- Purpose: stiffen the plate that joins the feet of a fork mast's two rails.
- That plate is 20 mm thick, 100 mm wide along the mast and 694 mm long across it. Datum: its rear face, its foot edge and the mast's centre line.
- Two pairs of pivot plates hang from the rear face; their inner sides are 259.5 mm either side of the centre line.
- Sensors occupy the rear face from 53 mm beyond the foot edge.
- Hoses cross 120 mm behind the rear face.
- Load: with the mast upright and laden, each pivot presses with about 37 kN square to the plate, 41 mm inboard of the rail's web. If the mast is blocked, this can reach 127 kN.
- Outdoors.
- One per machine, 60 machines a year.

Each pivot's force bends the joining plate with 37 × 41 = 1520 N m. The plate alone is only 20 mm deep in that direction and would see about 230 MPa at every laden lift. A rib on its rear face is the cheapest depth to add.

The rib is a bar of S355, 519 × 48 × 20 mm, laser cut and welded to the joining plate and to both inner pivot plates. Together they form an angle with a second moment of about 1.0 million mm⁴ about an axis along the plate, fifteen times that of the plate alone. As the rib stands at one edge, the angle also tends to bend sideways, which adds up to 23% to the stress. At the rib's free edge it falls to 88 MPa at most, and reaches about 300 MPa with a blocked mast, against a yield point of 345 MPa.

These figures hold only between the inner pivot plates, where the rib ends. If each plate of a pair takes half the pivot's force, the moment just outboard of the inner one is still about 1400 N m. The joining plate alone would see 210 MPa there, and 720 MPa with a blocked mast, which is twice its yield point. It depends on the 57 × 70 × 12 mm web that joins each pair of pivot plates to share this moment. How much that web takes is not shown here, and must be worked out before the mast is built.

The rib stands flush with the foot edge and takes the first 20 mm, so the sensors keep their place. At 48 mm deep it stays 72 mm clear of the hoses. Its ends are square, because they butt against flat plates.

The part in build123d (millimetres):

```python
"""Foot web."""

from build123d import *

PIVOT_Y = 300
TIE_T = 20
LUG_T = 12
WEB_H = 48
PIVOT_GAP = 57


def outline(*corners, cut=False):
    """A polygon; a third number rounds that corner, or with cut chamfers it."""
    with BuildSketch() as sketch:
        Polygon(*[c[:2] for c in corners], align=None)
        for x, y, size in (c for c in corners if len(c) == 3):
            (chamfer if cut else fillet)(sketch.vertices().sort_by_distance((x, y, 0))[0], size)
    return sketch.sketch


half = PIVOT_Y - PIVOT_GAP / 2 - LUG_T
with BuildPart() as p:
    extrude(outline((-half, 0), (-half, -WEB_H), (half, -WEB_H), (half, 0)), TIE_T)

result = p.part
```
